- Holds a 60 g video camera under a drone's nose and tilts with it, from 15° up to 90° down.
- Datum: the tilt axis (x) where it crosses the lens axis (y, aft).
- At x +21: the tilt motor's flange, 28 mm across, with two M2.5 threads at y ±8. The motor gives 0.03 N m.
- At x −21.5: the face of a fixed boss. A 4 mm pivot pin stands out of it on the axis, to x −17.
- Camera: body 33 wide, 38.6 high, from y −19 to 23; behind it a plate 40 x 42 mm that closes the back and is glued to the shell's rim; an 18 mm lens in front. It goes in from behind, last.
- The fork round it leaves a radius of 36 mm free about the tilt axis.
- Outdoors; 120 a year.

The camera goes in from behind, so the shell is a box open at the back, 42 x 46 x 44 mm. Its far corners sweep a radius of 31.8 mm, inside the 36 mm allowed. The width leaves 0.5 mm to the fixed boss.

The motor's screws must go in from inside, before the camera. Two 5 mm holes in the opposite wall let the driver through, either side of the pivot's 4.3 mm hole. The cavity is 37 mm wide, which leaves 2 mm beside the camera for the screw heads.

The sides are 2.5 mm thick and the front is 4 mm, with an 18.6 mm hole for the lens. The front's upper and lower edges are chamfered by 5 mm. That thins the wall to 1.06 mm at the cavity's front corners, which printed PA12 still allows.

The holes in the two sides would need slides in a mould, which 120 a year won't pay for. Printed PA12 needs no tool, is light for the small motor and stands the weather.

CAD program (build123d, mm):

```python
"""Camera shell. Origin on the tilt axis; open at the back for the camera."""

from build123d import *

CLEAR = {2.5: 2.9, 3: 3.4, 4: 4.5, 5: 5.5, 6: 6.6}  # clearance holes
CAMERA_W = 42
CAMERA_L = 46
CAMERA_H = 44
CAMERA_WALL = 2.5
LENS_D = 18
TILT_HOLE_R = 8
UP = (Align.CENTER, Align.CENTER, Align.MIN)
DOWN = (Align.CENTER, Align.CENTER, Align.MAX)

with BuildPart() as shell:
    Box(CAMERA_W, CAMERA_L, CAMERA_H)
    chamfer(shell.edges().filter_by(Axis.X).group_by(Axis.Y)[0], 5)
    chamfer(shell.edges().filter_by(Axis.Y), 1.5)
    with Locations((0, 3, 0)):
        Box(CAMERA_W - 2 * CAMERA_WALL, CAMERA_L - 2, CAMERA_H - 2 * CAMERA_WALL, mode=Mode.SUBTRACT)
    with Locations(Rot(90, 0, 0)):
        Cylinder(LENS_D / 2 + 0.3, CAMERA_L, align=UP, mode=Mode.SUBTRACT)
    with Locations(Rot(0, 90, 0)), GridLocations(0, 2 * TILT_HOLE_R, 1, 2):
        Cylinder(CLEAR[2.5] / 2, CAMERA_W, align=UP, mode=Mode.SUBTRACT)
        Cylinder(2.5, CAMERA_W, align=DOWN, mode=Mode.SUBTRACT)  # for the driver
    with Locations(Rot(0, 90, 0)):
        Cylinder(2.15, CAMERA_W, align=DOWN, mode=Mode.SUBTRACT)

result = shell.part
```
